Two hinged blades of a drone propeller swing on pivots that this cap provides, and it is also the visible top of the rotor. With z = 0 at the top of the arm and x from the rotor axis, the blade eyes sit at x = ±6.8 between z = 8.2 and 10.7, each 7.4 mm across with a 3.5 mm bore that is countersunk at its top, at 90°, to 4.1 mm; the hub below, 21 x 8 mm, has a central block that ends at z = 10.8, sockets of 3.33 mm whose floors are at 7.4, and screws of 1.4 x 4 mm that come up through them with their heads at 6.5, while the shaft's 1.96 mm end reaches 11.3. Each blade pulls outward with 28 N at 9,500 rpm and must stay free to swing, and a user must be able to take the cap off to change a blade; 400,000 are made a year.

I mould the cap and both pivot pins as one ABS piece, which saves two loose pins a rotor.

The pins are 3.3 mm across, so the blades swing with 0.2 mm of play. They reach down to the hub's sockets. Held at the top only, a pin would bend with 28 N x 1.35 mm, about 11 MPa at its root; the socket lowers that. A 0.3 mm fillet eases the root, and a 0.2 mm chamfer leads the tip in. Each pin is cored as a pilot for its screw, so the two screws that hold the cap on run inside the pivots and need no extra room.

A flange of 22.4 x 8.6 mm covers the hub and the eyes. A 2.2 mm recess takes the end of the shaft.

On top, fields sunk by 0.35 mm leave a rim, a spine, cross ribs and a 3.6 mm disc. They take a little material out, and about 1 mm still covers the screw pilots.

The model, in CadQuery:

```python
"""Hub cap."""

import math
import cadquery as cq

DRAFT = 0.6  # degrees, on the screw pilots only
SHORT_SCREW_L = 4
PILOT = 1.1
TIP_ROOM = 0.6  # under a screw's tip
PLAY = 0.2  # across a moulded running fit
BUSH_Z = (-11, 2)
SHAFT_D = 2
SHAFT_Z = (BUSH_Z[0], 11.3)
PIVOT_R = 6.8
HUB_Z = (5.7, 6.5, 8.1, 10.8)
CAP_L, CAP_W, CAP_TOP, CAP_FLANGE = 22.4, 8.6, 12.5, (0.4, 0.7)
PIVOT_D = 3.3
PIVOT_SOCKET = 0.7
PIVOT_ROOT = 0.3


def slope(angle):
    return math.tan(math.radians(angle))


(blades, under), (step, flange) = HUB_Z[2:], CAP_FLANGE
tip = blades - PIVOT_SOCKET
pivots = [(PIVOT_R, 0), (-PIVOT_R, 0)]

cap = (
    cq.Workplane("XY", origin=(0, 0, under))
    .slot2D(CAP_L, CAP_W)
    .extrude(flange)
    .faces(">Z")
    .workplane()
    .slot2D(CAP_L - 2 * step, CAP_W - 2 * step)
    .extrude(CAP_TOP - under - flange)
    .faces(">Z")
    .edges()
    .chamfer(0.6)
)

# sunk fields between a rim, a spine, cross ribs and a disc
fields = (
    cq.Sketch()
    .slot(CAP_L - CAP_W, CAP_W - 3)
    .rect(CAP_L, 0.8, mode="s")
    .push([(PIVOT_R - 1, 0), (1 - PIVOT_R, 0)])
    .rect(0.8, CAP_W, mode="s")
    .reset()
    .circle(1.8, mode="s")
)
cap = cap.cut(cq.Workplane("XY", origin=(0, 0, CAP_TOP)).placeSketch(fields).extrude(-0.35))

# the blades' pins, with a fillet and a lead-in, and the seat of the shaft's end
pins = cq.Workplane("XY", origin=(0, 0, tip)).pushPoints(pivots).circle(PIVOT_D / 2).extrude(under - tip)
cap = (
    cap.union(pins)
    .edges(cq.selectors.RadiusNthSelector(0))
    .edges(">Z")
    .fillet(PIVOT_ROOT)
    .faces("<Z")
    .edges()
    .chamfer(0.2)
)

# the pilot holes, for screws whose heads bear at HUB_Z[1]
pilot_depth = HUB_Z[1] + SHORT_SCREW_L + TIP_ROOM - tip
pilots = (
    cq.Workplane("XY", origin=(0, 0, tip))
    .pushPoints(pivots)
    .circle((PILOT - 0.04) / 2 + pilot_depth * slope(DRAFT))
    .extrude(pilot_depth, taper=DRAFT)
)
seat = cq.Workplane("XY", origin=(0, 0, under)).circle((SHAFT_D + PLAY) / 2).extrude(SHAFT_Z[1] + PLAY - under)

result = cap.cut(pilots).cut(seat)
```
